In a shelf-carrying robot, the rear of the lift platform stands on two short upright links, which let the chassis fold over uneven floors. Design the link. It joins two parallel 20 mm pins, one 46 mm directly above the other, and swings about 5.5 degrees each way. The pins turn in bushes in the neighbouring parts and must stay fixed in the link. Each has a 42 mm flange with one 5.5 mm hole, 16 mm from the pin's axis towards the other pin; the upper flange lies on the link's outer face, the lower on its inner face. The upper pin's bush lies on the link's inner side and the lower pin's on its outer side, each 16.5 mm long with its flange. Between the bush flanges there are 19 mm for the link's thickness. The worst load is 4.5 kN along the link. It works indoors in dust, and 400 are needed a year.

The link is a plain strut with two eyes, so I mill it from 6061-T6 plate as a slot shape, 80 x 34 mm. At 18 mm thick it leaves 1 mm of play between the bush flanges.

Beside a pin the section is (34 - 20) x 18 = 252 mm², so 4.5 kN gives 18 MPa. But the bushes lie on opposite sides of the link, so the load also bends it. From the middle of the link's thickness to the middle of a bush are 9 + 0.5 + 8.25 = 17.75 mm, which makes 80 N·m at each pin. If the link takes all of that, it adds 80,000/(14 x 18²/6) = 106 MPa, so the section bears 124 MPa. The pin presses on its bore with 4,500/(20 x 18) = 12.5 MPa on average, and the same moment adds 6 x 80,000/(20 x 18²) = 74 MPa at the bore's edge, 87 MPa in all. This alloy yields at about 240 MPa, so both hold, the section with a factor of 1.9. Steel would only add weight, since the pins don't turn here and the bores don't wear.

Two M5 threads lie 7 mm either side of the middle, which puts each 16 mm from its pin. They run right through, because one pin's flange is screwed on from outside and the other's from inside. Both bores have a 0.5 mm lead-in on each face, so a pin can enter from either side and the link can't be fitted the wrong way round.

CAD program (build123d, mm):

```python
"""Link, lying flat: x runs from the lower pin to the upper one, with the origin midway, and z from the inner face to the outer one."""

from build123d import *

DOWN = (Align.CENTER, Align.CENTER, Align.MAX)
PITCH = {3: 0.5, 4: 0.7, 5: 0.8, 6: 1, 8: 1.25}
LEAD_IN = 0.5
LINK_FOOT_Z = 80
PIN_D = 20
KEEPER_AT = 16
EYE_WIDTH = 18
EYE_R = 17
BLOCK_DROP = 22
PLATFORM_Z = 148
PLATFORM_PIN_Z = PLATFORM_Z - BLOCK_DROP


def tapped(d, depth=None):
    """A thread at each current location; a blind one is drilled three pitches deeper."""
    if depth is None:
        Hole(d / 2)
        return
    for across, deep in ((d, depth), (tap_drill(d), depth + 3 * PITCH[d])):
        Cylinder(across / 2, deep, align=DOWN, mode=Mode.SUBTRACT)


def tap_drill(d):
    return round(d - PITCH[d] + 0.01, 1)


def seat(d, depth=None):
    """A fitting bore with its lead-in, at each current location."""
    Hole(d / 2, depth)
    Cone(d / 2, d / 2 + 2 * LEAD_IN, 2 * LEAD_IN, mode=Mode.SUBTRACT)


length = PLATFORM_PIN_Z - LINK_FOOT_Z
with BuildPart() as link:
    with BuildSketch():
        SlotCenterToCenter(length, 2 * EYE_R)
    extrude(amount=EYE_WIDTH)
    for face in (Plane.XY.offset(EYE_WIDTH), -Plane.XY):
        with Locations(face), GridLocations(length, 0, 2, 1):
            seat(PIN_D)
    with GridLocations(length - 2 * KEEPER_AT, 0, 2, 1):
        tapped(5)

result = link.part
```
